Air at 0.4 MPa or more must lift a valve needle by 1 mm against a spring of 31 N, rising to 35 N, and about 10.5 N of seal friction. Heights are from the needle's shoulder, on which this part sits: the needle ends in an M3 stud 6 mm long, undercut for its first 1.5 mm, and its stem below is sealed in a 4.5 mm bore. The cylinder bore is 14 mm, from -1 to +8. The spring, 11 mm outside and 8.6 inside, has its far end at +17 and must be 12 mm long when the valve is shut; a fixed stop also lies at +17. The needle has to be screwed in firmly by hand tools, and both are taken out for cleaning. 2,160 a year.

Air acts on the bore less the stem: 0.4 x 138 mm² = 55 N, which beats 35 N of spring and 10.5 N of friction with about 9.5 N to spare.

The head is 5 mm thick, which puts the spring's seat where it gives its 12 mm. It is 13.9 mm in diameter, so it floats in the bore while the needle does the guiding. An 11 x 1.5 mm O-ring in a 2 mm wide groove seals it, squeezed by only 11 percent to keep friction low.

A 7.5 mm stem rises inside the spring to +16. It meets the stop after exactly 1 mm, so the spring never closes up. It also gives the M3 thread its 7.5 mm of depth. A 2 mm cross hole near its top takes a tommy bar, which tightens the piston without marking the sealing surfaces.

It is turned from 303 stainless in two set-ups, then cross-drilled.

The part in CadQuery (millimetres):

```python
"""Piston. A tommy bar in its stem turns it onto the needle, whose shoulder lies at z = 68.5."""

import cadquery as cq

EDGE = 0.4
PITCH = {2: 0.4, 3: 0.5, 4: 0.7, 5: 0.8, 6: 1, 8: 1.25, 10: 1.5, 16: 2}
THREADS = dict(motor=10.5, cap=11, buffer=10, housing=12, table=14, carriage=15, piston=7.5, cover=10, lift_rail=6.5, spring=10)  # blind threads' depths
NEEDLE_LIFT = 1
SQUEEZE, VALVE_PLAY = 0.11, 0.05  # of the moving rings, and of the needle in its guide; stem and piston have twice that play
PISTON_D, PISTON_Z, PISTON_RING, TOMMY_Z = 14, (68.5, 73.5), (11, 1.5), 81.5
CAP_POCKET = (11.6, 85.5)
NEEDLE_THREAD = 3


def tapped(body, point, d, depth):
    """Blind tapped holes, drilled three pitches deeper than the thread."""
    start = cq.Workplane("XY", origin=point)
    thread = start.circle(d / 2).extrude(depth)
    drill = start.circle(round(d - PITCH[d], 1) / 2).extrude(depth + 3 * PITCH[d])
    return body.cut(thread).cut(drill)


def turned(profile):
    """A profile of (radius, z) revolved about z."""
    return cq.Workplane("XZ").polyline(profile).close().revolve(360, (0, 0), (0, 1))


def groove_for(ring, bore, squeeze=SQUEEZE):
    """Root diameter and width of the groove whose ring seals in that bore."""
    return round(bore - 2 * ring[1] * (1 - squeeze), 2), ring[1] + 0.5


def ring_groove(r, z, size):
    root, half = size[0] / 2, size[1] / 2
    return [(r, z - half), (root, z - half), (root, z + half), (r, z + half)]


PISTON_R, PISTON_RING_Z, PISTON_TOP, STEM_R = PISTON_D / 2 - VALVE_PLAY, sum(PISTON_Z) / 2, CAP_POCKET[1] - NEEDLE_LIFT, 3.75
PISTON_GROOVE = groove_for(PISTON_RING, PISTON_D)

r, (low, top) = PISTON_R, PISTON_Z
piston = turned([(0, low), (r - EDGE, low), (r, low + EDGE), *ring_groove(r, PISTON_RING_Z, PISTON_GROOVE), (r, top), (STEM_R, top), (STEM_R, PISTON_TOP - EDGE), (STEM_R - EDGE, PISTON_TOP), (0, PISTON_TOP)])
piston = tapped(piston, (0, 0, low), NEEDLE_THREAD, THREADS["piston"])
piston = piston.cut(cq.Workplane("XZ", origin=(0, 0, TOMMY_Z)).circle(2 / 2).extrude(2 * STEM_R, both=True))

result = piston
```
